The drive cabinet of a driving simulator is open at the top and needs a cover that one person can lift off. Datum: middle of the cabinet's rim.

- Cabinet: 1,040 × 620 mm outside, with M5 threads in its rim at (±470, ±294).
- A cable gland stands 30 mm out of one long wall; its top is 58 mm below the rim. The cover must overlap the walls and clear the gland.
- Emergency stop: 22 mm barrel at (−450, −80).
- Pilot lamp: 12 mm barrel at (−485, 95).
- Earth connection: M5, underneath, at (−355, −120).
- Mass under 20 kg.
- Indoors; dust and dropped objects from above.
- 10 a year.

A shallow tray turned upside down covers the opening and sheds dust past the walls. It is cut by laser from one sheet of DC01 and folded on four sides, with its corners left open, so it needs no welding.

The outside is 1,062 × 642 mm, 9 mm clear of the cabinet all round. The sides are 55 mm high, so they hang 53 mm below the rim and end 5 mm above the gland.

Sheet of 2 mm makes about 0.87 m² × 15.7 kg/m² = 13.6 kg. At 3 mm it would weigh 20.5 kg, over the limit.

The holes are 5.5 mm for the four screws, 22.3 mm for the stop button, 12.2 mm for the lamp and 5 mm for a pressed earth stud. The metal round the stud stays bare for contact.

CAD program (build123d, mm):

```python
"""Lid, the way up it is fitted. The middle of the cabinet's rim lies at x = -100, y = 0, z = -2."""

from build123d import *

CLEAR = {3: 3.4, 4: 4.5, 5: 5.5, 6: 6.6, 8: 9, 10: 11, 12: 13}
BOX_X = -100
BOX_T = 2
LID_L, LID_W, LID_H = 1062, 642, 55
LID_SCREWS = [(BOX_X + x, y) for x in (-470, 470) for y in (-294, 294)]
STOP_AT, STOP_HOLE = (-550, -80), 22.3
LAMP_AT = (-585, 95)
LAMP_HOLE = 12.2
HOSE_X = 110
EARTHS = [(-470, -150), (-455, -120), (HOSE_X, 45)]
LID_EARTH = EARTHS[1]
DOWN = (Align.CENTER, Align.CENTER, Align.MAX)


def hole(d, depth):
    Cylinder(d / 2, depth, align=DOWN, mode=Mode.SUBTRACT)


def channel(plane, w, h, t, lip=0):
    """A folded U, w by h outside, open upward, with an inside radius of one thickness; lip turns its rims inward."""
    tall = h if lip else h + 4 * t
    with BuildSketch(plane) as section:
        with Locations((0, tall / 2)):
            RectangleRounded(w, tall, 2 * t)
            RectangleRounded(w - 2 * t, tall - 2 * t, t, mode=Mode.SUBTRACT)
        with Locations((0, h - 2 * t * bool(lip))):
            Rectangle(w - 2 * lip, 8 * t, align=(Align.CENTER, Align.MIN), mode=Mode.SUBTRACT)
    return section.sketch


def tray(length, w, h, t):
    """A sheet with its four sides folded down; its top lies at z = 0."""
    with BuildPart() as part:
        extrude(channel(Plane((0, 0, 0), (0, 1, 0), (-1, 0, 0)), w, h, t), length / 2 - 2 * t, both=True)
        extrude(channel(Plane((0, 0, 0), (1, 0, 0), (0, 1, 0)), length, h, t), w / 2 - 2 * t, both=True)
    return part.part


with BuildPart() as lid:
    with Locations((BOX_X, 0)):
        add(tray(LID_L, LID_W, LID_H, BOX_T))
    with Locations(*LID_SCREWS):
        hole(CLEAR[5], BOX_T)
    with Locations(STOP_AT):
        hole(STOP_HOLE, BOX_T)
    with Locations(LAMP_AT):
        hole(LAMP_HOLE, BOX_T)
    with Locations(LID_EARTH):
        hole(5, BOX_T)

result = lid.part
```
